The dispensing head hangs in front of a covered beam, while its rails and belt lie behind the cover. We need the piece that joins them, 300 a year.

Datum: the centre of four guide blocks, on their tops. The blocks sit at ±51 along and ±29 up, each with M4 threads on a 26 square. The belt's anchor has M4 threads at 0 and ±14.5 along, on the centreline.

The cover is 76 high and stands 26 to 35 ahead. The beam's flanges lie 47 above and below the centreline, leaving 9 mm slots. The head's back face is 39 ahead. It has two rows of holes, 42.5 above and below the centreline: for M4 screws at -26, -14 and 14 along (plus is to the right, seen from the front), and for a 4 mm pin at 0.

Travel is ±253. At each end a buffer 15 long and 15 in diameter stands on a column whose face is 344 from the middle; its axis is 9 ahead of datum. A hit brings 800 N. The head weighs 15 kg loaded. A small home flag must also ride along, its back 18 ahead, on two M3 screws on the centreline at -54 and -42 along.

The head can only be reached through the two slots, so the carriage is a plate with two arms. Milling it from one piece of 6061 puts the arm tips parallel to the seat on the guide blocks, and the head hangs square.

The plate is 152 x 92 x 8. Its length is what the buffers and the 506 travel leave between the columns. The arms are 7 thick, 1 mm clear on each side in the slots. They are 64 long, which leaves the guide blocks' screw heads accessible beside them.

Each arm carries half of 150 N. With 31 mm from tip to root, that is about 4.4 MPa in a 64 x 7 section. Three M4 threads and a 4 mm dowel seat in each tip hold and locate the head.

Lugs 16 wide and 18 high at both ends meet the buffers on their axis. One lug has two M3 threads for the flag.

The part in build123d (millimetres):

```python
"""X carriage. Its two arms reach through the slots above and below the X cover.

The origin is the datum on the guide blocks. The part is drawn lying down: z, here UP, points ahead to the head, and y points up in the machine.
"""

from build123d import *

UP = (0, 0, 1)
DOWN = (0, 0, -1)
SIDES = (-1, 1)
PITCH = {3: 0.5, 4: 0.7, 5: 0.8, 6: 1, 8: 1.25}
CLEAR = {3: 3.4, 4: 4.5, 5: 5.5, 6: 6.6, 8: 9}
SEAT, SLIP = ({d: round(d + play, 2) for d in (4, 5, 6, 8)} for play in (-0.02, 0.02))  # reamed for ISO 2338 m6 pins: tight, and to slide on
BASE_X = 344
BED_T = 8
RAIL_V = 29
BLOCK_U, BLOCK_H, BLOCK_HOLES, PLATE_T = 51, 28, 26, 8
ANCHOR_SCREWS = [(u, 0) for u in (-14.5, 0, 14.5)]
BUFFER_L = 15
FLAG_SCREWS = [(-6, 47), (6, 47)]
TRAVEL = {"X": 506, "Y": 306, "Z": 106}  # buffer to buffer, 3 past each end of the working stroke
RAIL_ROWS = {"X": (-RAIL_V, RAIL_V), "Y": (RAIL_V,), "Z": (RAIL_V,)}
X_SEAT_Y = 524
Z_SEAT_Y = 449
CARRIAGE_L, CARRIAGE_H, ARM_L, ARM_T = 2 * (BASE_X - BUFFER_L) - TRAVEL["X"], 92, 64, 7
STRIKER_L, STRIKER_W, STRIKER_H = 40, 16, 18  # the carriage's lugs that meet the buffers
ARM_SCREWS = [(u, s * (CARRIAGE_H - ARM_T) / 2) for u in (-26, -14, 14) for s in SIDES]
ARM_DOWELS = [(0, s * (CARRIAGE_H - ARM_T) / 2) for s in SIDES]
X_FLAG_U = -48
X_FLAG_SCREWS = [X_FLAG_U + u for u, _ in FLAG_SCREWS]
HEAD_BACK = Z_SEAT_Y + BED_T


def on(way, points, x_dir=None):
    return [Plane(point, x_dir=x_dir, z_dir=way).location for point in points]


def level(points, z, about=(0, 0)):
    return [(about[0] + x, about[1] + y, z) for x, y in points]


def square(pitch, u=0, v=0):
    return [(u + a * pitch / 2, v + b * pitch / 2) for a in SIDES for b in SIDES]


def block(xs, ys, zs, mode=Mode.ADD):
    """A box between limits; a single number is a width about zero."""
    spans = [sorted(s) if isinstance(s, tuple) else (-s / 2, s / 2) for s in (xs, ys, zs)]
    with Locations(tuple(low for low, _ in spans)):
        Box(*(high - low for low, high in spans), align=Align.MIN, mode=mode)


def holes(way, points, d, depth):
    with Locations(*on(way, points)):
        Cylinder(d / 2, depth, align=(Align.CENTER, Align.CENTER, Align.MAX), mode=Mode.SUBTRACT)


def blind_threads(way, points, m, depth):
    holes(way, points, m, depth)
    holes(way, points, m - PITCH[m], depth + 3 * PITCH[m])


def pads(plane, centres, width, height, radius):
    with BuildSketch(plane) as sketch:
        with Locations(*centres):
            RectangleRounded(width, height, radius)
    return sketch.sketch


def block_screws(axis):
    return [p for v in RAIL_ROWS[axis] for s in SIDES for p in square(BLOCK_HOLES, s * BLOCK_U, v)]


def carriage_holes(axis):
    holes(DOWN, level(block_screws(axis) + ANCHOR_SCREWS, 0), CLEAR[4], PLATE_T)
    if axis != "X":
        holes(DOWN, level(FLAG_SCREWS, 0), 3, PLATE_T)


reach = X_SEAT_Y - BLOCK_H - HEAD_BACK
with BuildPart() as carriage:
    extrude(pads(Plane.XY, [(0, 0)], CARRIAGE_L, CARRIAGE_H, 2), PLATE_T)
    for s in SIDES:
        block(ARM_L, (s * CARRIAGE_H / 2, s * (CARRIAGE_H / 2 - ARM_T)), (0, reach))
        block((s * CARRIAGE_L / 2, s * (CARRIAGE_L / 2 - STRIKER_L)), STRIKER_W, (0, STRIKER_H))
    carriage_holes("X")
    blind_threads(UP, level(ARM_SCREWS, reach), 4, 11)
    holes(UP, level(ARM_DOWELS, reach), SEAT[4], 7)
    blind_threads(UP, [(u, 0, STRIKER_H) for u in X_FLAG_SCREWS], 3, 7)

result = carriage.part
```
